We need the nut that clamps a threaded inductive sensor in its bracket. It runs on an M30 x 1.5 male thread and takes a 36 mm spanner. One side bears either on the bracket or on a toothed lock washer, whose edges bite between 15.6 and 17.3 mm from the axis.

A heavy-handed fitter can put 150 Nm on it, which makes 25 kN along the thread. It may stand only 1 mm behind the sensing face, so it must not look like a steel target, and to keep the face close to the bracket it can be at most 9 mm thick. Expect coolant. We use 200,000 a year.

Steel this close to the coil would read as a target, so the nut is brass, nickel plated against coolant. It is a slice of stock 36 mm hexagon bar, which leaves only the ends, bore and thread to cut.

At 6 mm thick it has about 3.5 full turns. Their shear area is π x 28.4 x 0.75 x 5.25 = 351 mm², so 25 kN gives about 71 MPa, which brass carries. That leaves 3 mm of the room unused and brings the bracket nearer the face.

The bearing side is flat out to the corners. The other is chamfered at 20° down to 35.8 mm, which takes off the sharp corners. Both thread mouths are countersunk to 30.4 mm. That is a radius of 15.2, so the washer's edges still land on solid metal. Thread and bearing face are cut in one chucking to keep them square.

The model, in CadQuery:

```python
"""Nut. Flat on the side that bears, chamfered on the other."""

from math import cos, radians, tan
import cadquery as cq

THREAD_D = 30
NUT_AF, NUT_T, NUT_FACE_D, NUT_CHAMFER, NUT_SINK_D, NUT_SINK = 36, 6, 35.8, 20, 30.4, 30


def slope(length, angle):
    return length * tan(radians(angle))


def half(points):
    """The corners of a half section, from (diameter, z)."""
    return [(d / 2, z) for d, z in points]


sink, corners = slope((NUT_SINK_D - THREAD_D) / 2, NUT_SINK), NUT_AF / cos(radians(30)) + 1

section = (
    cq.Workplane("XZ")
    .polyline(half([(THREAD_D, sink), (NUT_SINK_D, 0), (corners, 0), (corners, NUT_T - slope((corners - NUT_FACE_D) / 2, NUT_CHAMFER)),
                    (NUT_FACE_D, NUT_T), (NUT_SINK_D, NUT_T), (THREAD_D, NUT_T - sink)]))
    .close()
    .revolve(360, (0, 0, 0), (0, 1, 0))
)

nut = (
    cq.Workplane("XY")
    .polygon(6, NUT_AF / cos(radians(30)))
    .extrude(NUT_T)
    .intersect(section)
)

result = nut
```
